- Rotor shaft of a small servo motor: 3,000 r/min, 0.72 N m at peak, both directions.
- Datum: front face of the front bearing, z to the rear.
- Sun gear, 5 mm bore, z = -19.9 to -10.9, driven by its press fit alone; pressed on with up to 4 kN.
- Lip seal for a 7 mm shaft, z = -6.9 to -2.9, against gear grease. The front bearing is fitted from the front, over the seal's track.
- Bearings 8 × 22 × 7 at z = 0 and z = 34.2, preloaded with 27 N.
- Rotor yoke, 10 mm bore, z = 8.6 to 32.6, with a 1 mm ring at each end.
- Resolver rotor, 2 mm thick, at z = 44.6; 6 mm bore with a flat 2.52 mm from the axis. The magnet's poles must stand at a fixed angle to it.
- Behind the resolver rotor 2 mm are free.
- 3,000 a year.

Nearly everything on this shaft is pressed on, so its steps fall away from a collar in the middle and each piece slides to its own seat. It is turned from C45 and its seats are ground.

- **Sun seat 5.02 mm:** the thinnest section. Peak torque gives 16 × 720/(π × 5.02³) = 29 MPa.
- **Seal track 7 mm:** hardened and ground against wear by the lip. It is smaller than the bearing's 8 mm bore, which passes without scratching it. A 1.2 mm long cone opens the lip at assembly.
- **Collar 12 mm, 0.6 mm long:** stops the front bearing on one side and the rotor on the other.
- **Yoke seat 10.03 mm:** a press fit that drives without a key. Its rear end is the rear bearing's shoulder, and it also takes the force when the sun is pressed on.
- **Tail 6.02 mm with a flat 2.5 mm from the axis:** the flat keys the resolver rotor, and the magnetising fixture takes hold of it too.

The model, in build123d:

```python
"""Motor shaft. Here z counts to the rear from the gearhead's mounting face; the brief's datum, the front face of the front bearing, is at z = 64.4."""

from build123d import *

LEAD, SMALL_LEAD = 0.4, 0.3  # lead-ins of seats and shaft ends
HOUSING_LENGTH = 35
INPUT_FACE = 8
FLOAT = 0.1  # each side of a planet
CARRIER_Y = 3
FRONT_CHEEK = 6.5
BAY_Y = CARRIER_Y + FRONT_CHEEK
PRESS = 0.02  # a pressed shaft is so much over its hole
SEAT_OVER = 0.005  # a bearing's seat, k5
RING_Y, RING_LENGTH, BEARING_PLATE_LENGTH = BAY_Y, 12, 19
BEARING_PLATE_Y = RING_Y + RING_LENGTH
INPUT_RING_Y = BEARING_PLATE_Y + BEARING_PLATE_LENGTH
GEAR_PLATE_Y = INPUT_RING_Y + RING_LENGTH
INPUT_PLANET_Y = GEAR_PLATE_Y - FLOAT - INPUT_FACE
INPUT_SUN_FACE, INPUT_SUN_BORE = 9, 5
INPUT_SUN_Y = INPUT_PLANET_Y + FLOAT
CASE_LENGTH = 25
MOTOR_Y = HOUSING_LENGTH + CASE_LENGTH
BRACKET_LENGTH = 12
STATOR_Y = MOTOR_Y + BRACKET_LENGTH
LAMINATION, LAMINATIONS = 0.5, 52
STACK = LAMINATION * LAMINATIONS  # stacked to this height within 0.25, by a sheet more or less
BACK_Y = STATOR_Y + STACK
MOTOR_BEARING = (8, 22, 7)  # 608
BOSS_SETBACK = 0.6  # from the stack
SEAL_TRACK, SEAL_CONE = 7, 1.2  # under the bearing's bore, which passes over it
MOTOR_FRONT_BEARING_Y, MOTOR_REAR_BEARING_Y = STATOR_Y - BOSS_SETBACK - MOTOR_BEARING[2], BACK_Y + BOSS_SETBACK
COLLAR = 12
YOKE_BORE = 10
TAIL = 6
YOKE_PRESS = 0.03  # about H7/s6: this fit alone carries the motor's torque
TAIL_FLAT = 2.5  # from the axis; it keys the resolver's rotor, and the magnetising fixture sets the poles by it
PAD_TO = 11
RESOLVER_STACK = 2
RESOLVER_Y = BACK_Y + PAD_TO


def contour(start, steps, edge=LEAD, inside=False, plain=()):
    """Points (r, z) of a stepped shaft or bore from start; steps are (diameter, where it ends). Proud corners are chamfered, but for the plain steps."""
    way, points = (-1 if inside else 1), []
    for k, (d, end) in enumerate(steps):
        r, begin = d / 2, steps[k - 1][1] if k else start
        before, after = (way * (d - steps[j][0]) / 2 if 0 <= j < len(steps) else 9 for j in (k - 1, k + 1))
        first, last = (edge if step > 1.5 * edge and k not in plain else 0 for step in (before, after))
        points += [(r - way * first, begin), (r, begin + first)] if first else [(r, begin)]
        points += [(r, end - last), (r - way * last, end)] if last else [(r, end)]
    return points


def half_section(outside, inside=None):
    inside = inside or [(0, outside[0][1]), (0, outside[-1][1])]
    with BuildSketch(Plane.XZ) as section:
        Polygon(*outside, *reversed(inside), align=None)
    return section.sketch


MOTOR_SHAFT_Y = INPUT_SUN_Y + 0.2
MOTOR_SHAFT_STEPS = [
    (INPUT_SUN_BORE + PRESS, INPUT_SUN_Y + INPUT_SUN_FACE), (SEAL_TRACK, MOTOR_FRONT_BEARING_Y), (MOTOR_BEARING[0] + SEAT_OVER, MOTOR_FRONT_BEARING_Y + MOTOR_BEARING[2]), (COLLAR, STATOR_Y),
    (YOKE_BORE + YOKE_PRESS, MOTOR_REAR_BEARING_Y), (MOTOR_BEARING[0] + SEAT_OVER, RESOLVER_Y), (TAIL + PRESS, RESOLVER_Y + RESOLVER_STACK + 1),
]


def motor_shaft_outline(steps):
    """The seal's track begins with a slim cone, which opens the lip."""
    track, begin = steps[1][0] / 2, steps[0][1]
    return [(r, begin + SEAL_CONE) if (r, z) == (track, begin + SMALL_LEAD) else (r, z) for r, z in contour(MOTOR_SHAFT_Y, steps, SMALL_LEAD)]


with BuildPart() as shaft:
    revolve(half_section(motor_shaft_outline(MOTOR_SHAFT_STEPS)), Axis.Z)
    with Locations((TAIL_FLAT, 0, RESOLVER_Y)):
        Box(TAIL, TAIL, TAIL, align=(Align.MIN, Align.CENTER, Align.MIN), mode=Mode.SUBTRACT)

result = shaft.part
```
